The gears at one end of a clinostat's turning frame need a polished cover; this part is its wall, and two flat sheets close it at y = ±29.3 mm. From the point where the machine's axes cross, z runs toward this end and x across.

The wall is held at three places with M3 threads: a side plate's face at x = -120 (y ±14, z 100), a gear cover's face at x = 140 (y ±17, z 81), and a post's face at x = -29 (y ±17, z 178 and 193), whose top is at z = 197.5. The gears inside reach x = 139 at z = 121, and x = ±21 at z = 142. Nothing on the frame may sweep beyond 215 mm from the x axis. It turns at 20 rpm in damp air at 37 °C and is wiped; 60 a year.

One strip of 1 mm stainless 304, laser cut and bent five times, follows the three mounting faces and the gears. At 60 a year a press tool isn't worth making.

The strip rises along the side plate to z = 135, slopes in to the post, and runs up its face to z = 200, which clears the post's top by 1.5 mm. It then crosses to x = 30 and slopes down to z = 167, outside the gear cover. The corner sweeps √(200² + 29.3²) = 202 mm, inside the 215 allowed.

Bending and welding scatter, so the inner faces stand 0.3 mm off the side plate and the gear cover, and the holes are 4 mm for M3 screws. At the post the sheet lies flat on the face.

Both ends narrow to tabs below z = 88. The one on the side plate ends at z = 68, the one on the gear cover at 58.

The part in OpenSCAD (millimetres):

```openscad
// Drive cover band.

$fn = 96;

SHEET = 1;  // skins and covers
FRAME_HALF = 29;  // half the thickness of the core
WINDOW_X = 113;
SIDE_T = 7;
SIDE_OUT = WINDOW_X + SIDE_T;
COVER_PLAY = 0.3;  // a side, for the scatter of bending and welding
COVER_IN = FRAME_HALF + COVER_PLAY;
COVER_RIM = 88;
COVER_SHORT = 135;
COVER_SHOULDER = 168;
COVER_LONG = 167;
COVER_TOP = 200;
BULGE = 30;
COVER_TAB = [22, 68];  // half width and place of the tabs' ends
GEAR_TAB = [8, 58];
TAB_SCREW = [14, 100];
GEAR_TAB_SCREW = [17, 81];
STEP_SCREWS = [for (y = [-17, 17], z = [178, 193]) [y, z]];
GEAR_COVER_T = 20;
GEAR_COVER_OUT = SIDE_OUT + GEAR_COVER_T;
COVER_X = SIDE_OUT + COVER_PLAY + SHEET;
GEAR_COVER_X = GEAR_COVER_OUT + COVER_PLAY + SHEET;
eps = 0.01;

// The outside of the cover, with its legs run down to z = 0.
// Every bend has an inside radius of SHEET.
module outline() {
    offset(r = -SHEET) offset(delta = SHEET)
        offset(r = 2 * SHEET) offset(delta = -2 * SHEET)
            polygon([
                [-COVER_X, 0],
                [-COVER_X, COVER_SHORT],
                [-BULGE, COVER_SHOULDER],
                [-BULGE, COVER_TOP],
                [BULGE, COVER_TOP],
                [GEAR_COVER_X, COVER_LONG],
                [GEAR_COVER_X, 0]
            ]);
}

// The section of the bent sheet, its legs cut to length.
module bent() {
    difference() {
        outline();
        offset(delta = -SHEET) outline();
        translate([-COVER_X - 1, -1])
            square([COVER_X + 1, COVER_TAB[1] + 1]);
        translate([-1, -1])
            square([GEAR_COVER_X + 2, GEAR_TAB[1] + 1]);
    }
}

// Tapers the tab at the end of a leg and drills its screw holes.
module tab_cut(x, tab, screw) {
    translate([x, 0, 0])
        rotate([90, 0, 90])
            linear_extrude(height = 2 * (SHEET + eps), center = true)
                for (side = [0, 1])
                    mirror([side, 0]) {
                        polygon([
                            tab,
                            [tab[0], tab[1] - eps],
                            [COVER_IN + eps, tab[1] - eps],
                            [COVER_IN + eps, COVER_RIM],
                            [COVER_IN, COVER_RIM]
                        ]);
                        translate(screw) circle(r = 2);
                    }
}

difference() {
    rotate([90, 0, 0])
        linear_extrude(height = 2 * COVER_IN, center = true)
            bent();
    tab_cut(-COVER_X, COVER_TAB, TAB_SCREW);
    tab_cut(GEAR_COVER_X, GEAR_TAB, GEAR_TAB_SCREW);
    for (s = STEP_SCREWS)
        translate([-BULGE - eps, s[0], s[1]])
            rotate([90, 0, 90])
                cylinder(d = 4, h = SHEET + 2 * eps);
}
```
